The feedback cable of a servo motor plugs in here, on top of the rear cover, in water jets and at up to 95 °C. From the centre of the seat, x to the right and y to the rear as seen from the front, the cover offers a 19.6 x 14.8 mm pad with an 8.4 mm hole, round it a recess 11.8 mm across and 1.15 mm deep for an O-ring 8 mm in bore with 1.5 mm cord, and M2 threads at (6.6, −4.7) mm and opposite. Seven 0.8 mm pins, from 3.9 mm below the seat to 5.1 mm above, stand at 2 mm pitch in a row of four at y = −0.3 mm and one of three at y = 1.9 mm; the plug, tooled to suit, must go in one way only and is held by M2 screws at (6.2, 4.3) mm and opposite, the top may reach 9 mm above the seat, and we need 100,000 a year.

Seven loose pins would be seven leaks, so the socket is moulded round them in PBT-GF30 V0. They pass through 2.6 mm of solid plastic: a 1 mm floor and a collar that reaches 1.6 mm below the seat. The collar is 8 mm across. It enters the cover's hole with play and carries the O-ring.

A base plate of 18.6 x 14 mm, 1 mm thick, spreads the screws' pull over the pad. Above it a block rises to 6.1 mm, 1 mm over the pins' tips, so they are guarded. Two of its corners are cut back to make room for the fixing screws' heads; the other two hold threaded inserts for the plug.

The well is 15 mm wide, with a 6.4 mm bay that runs further to the rear than to the front. A plug of that shape can't enter reversed. The walls of block and well lean by 1° for the mould.

The model, in CadQuery:

```python
"""Encoder socket. Origin: the middle of its seat on the pedestal."""

from math import radians, tan
import cadquery as cq

PEDESTAL_DRAFT = 2
M2, M3 = 2, 3
CLEARANCE_D = {M2: 2.3, M3: 3.4}
SOCKET_ORING_D = 8
PIN_D = 0.8
PIN_COLLAR_D = 1
PIN_TIP = 0.1
PLASTIC_DRAFT = 1
INSERT_D = 3
SOCKET_W, SOCKET_L, SOCKET_R, SOCKET_T = 18.6, 14, 2.3, 1
BLOCK_W, BLOCK_L, BLOCK_H, BLOCK_R = 17.2, 13.4, 6.1, 1.2
SOCKET_SCREW, SOCKET_INSERT = (6.6, -4.7), (6.2, 4.3)
SCREW_NOTCH_R, FRONT_WALL, BAY_FROM = 2.3, -3.8, -3.7
WELL_W, WELL_L, BAY_W, BAY_FRONT, BAY_REAR, WELL_R = 15, 2.8, 6.4, -2.8, 5, 0.6
SOCKET_EDGE_R, PIP_D, PIP_PLACE = 0.2, 1, (3.4, -5.6)
SOCKET_FLOOR = 1
COLLAR_L = 1.6
SIGNAL_PITCH, FRONT_ROW, REAR_ROW, SIGNAL_PIN_L, SIGNAL_PIN_TIP = 2, -0.3, 1.9, 9, 5.1
SIGNAL_PIN_FOOT = SIGNAL_PIN_TIP - SIGNAL_PIN_L
SIGNAL_PIN = (SIGNAL_PIN_L, (SOCKET_FLOOR - COLLAR_L) / 2 - SIGNAL_PIN_FOOT)


def taper(length, angle):
    return length * tan(radians(angle))


def both(place):
    """A place and the one across the centre from it."""
    return [place, (-place[0], -place[1])]


def row(count, pitch):
    return [(k - (count - 1) / 2) * pitch for k in range(count)]


SIGNAL_PLACES = [(x, FRONT_ROW) for x in row(4, SIGNAL_PITCH)] + [(x, REAR_ROW) for x in row(3, SIGNAL_PITCH)]


def outline(corners):
    """A polygon; each corner is rounded by its third number."""
    points = [(x, y) for x, y, _ in corners]
    sketch = cq.Sketch().polygon([*points, points[0]])
    for x, y, radius in corners:
        sketch = sketch.reset().vertices(cq.selectors.NearestToPointSelector((x, y, 0))).fillet(radius)
    return sketch.reset()


def half_section(*corners):
    """A closed outline of (radius, z) corners, to be revolved about z."""
    return cq.Workplane("XZ").polyline(corners).close()


def pin_outline(length, collar_at):
    """A pointed pin with an upset collar, which anchors it in the moulding."""
    r, bulge = PIN_D / 2, (PIN_COLLAR_D - PIN_D) / 2
    return [(0, 0), (r - PIN_TIP, 0), (r, PIN_TIP), (r, collar_at - 2 * bulge), (r + bulge, collar_at - bulge), (r + bulge, collar_at + bulge), (r, collar_at + 2 * bulge),
            (r, length - PIN_TIP), (r - PIN_TIP, length), (0, length)]


def make_pin(length, collar_at):
    return half_section(*pin_outline(length, collar_at)).revolve()


def block_section(z):
    lean = taper(z - SOCKET_T, PLASTIC_DRAFT)
    x, y = BLOCK_W / 2 - lean, BLOCK_L / 2 - lean
    notch_x, notch_y = SOCKET_SCREW[0] - SCREW_NOTCH_R - lean, -SOCKET_SCREW[1] - SCREW_NOTCH_R - lean
    bay_x, bay_y, small = BAY_FROM - lean, FRONT_WALL + lean, BLOCK_R / 2
    corners = [(-x, -y, BLOCK_R), (bay_x, -y, BLOCK_R), (bay_x, bay_y, small), (notch_x, bay_y, small), (notch_x, -notch_y, small),
               (x, -notch_y, small), (x, y, BLOCK_R), (-notch_x, y, small), (-notch_x, notch_y, BLOCK_R), (-x, notch_y, small)]
    return outline(corners).moved(cq.Location(cq.Vector(0, 0, z)))


def well_section(z):
    lean = taper(BLOCK_H - z, PLASTIC_DRAFT)
    x, y = WELL_W / 2 - lean, WELL_L / 2 - lean
    bay_x, front, rear = BAY_W / 2 - lean, BAY_FRONT + lean, BAY_REAR - lean
    points = [(-x, -y), (-bay_x, -y), (-bay_x, front), (bay_x, front), (bay_x, -y), (x, -y),
              (x, y), (bay_x, y), (bay_x, rear), (-bay_x, rear), (-bay_x, y), (-x, y)]
    return outline([(*point, WELL_R) for point in points]).moved(cq.Location(cq.Vector(0, 0, z)))


def make_encoder_contact():
    return make_pin(*SIGNAL_PIN)


def encoder_contacts():
    """As they stand in the encoder socket."""
    pin = make_encoder_contact()
    return [pin.translate((*place, SIGNAL_PIN_FOOT)) for place in SIGNAL_PLACES]


collar = SOCKET_ORING_D / 2
part = (
    cq.Workplane()
    .placeSketch(cq.Sketch().rect(SOCKET_W, SOCKET_L).vertices().fillet(SOCKET_R).reset())
    .extrude(SOCKET_T, taper=PEDESTAL_DRAFT)
    .faces(">Z")
    .edges()
    .fillet(SOCKET_EDGE_R)
)
part = part.union(cq.Workplane(origin=(*PIP_PLACE, SOCKET_T)).sphere(PIP_D / 2))
# the block, cut back for the two screws and along its front
part = part.union(cq.Workplane().placeSketch(block_section(SOCKET_T), block_section(BLOCK_H)).loft(ruled=True))
# the well, shaped so that the plug goes in one way
part = part.cut(cq.Workplane().placeSketch(well_section(SOCKET_FLOOR), well_section(BLOCK_H)).loft(ruled=True))
# pilot inside the O-ring; the contacts are moulded into it
part = part.union(
    half_section((0, 0), (collar, 0), (collar - taper(COLLAR_L, PLASTIC_DRAFT), -COLLAR_L), (0, -COLLAR_L)).revolve()
)
for contact in encoder_contacts():
    part = part.cut(contact)

result = (
    part.faces(">Z")
    .workplane(origin=(0, 0, BLOCK_H))
    .pushPoints(both(SOCKET_SCREW))
    .hole(CLEARANCE_D[M2])
    .pushPoints(both(SOCKET_INSERT))
    .hole(INSERT_D, BLOCK_H - SOCKET_FLOOR)
)
```
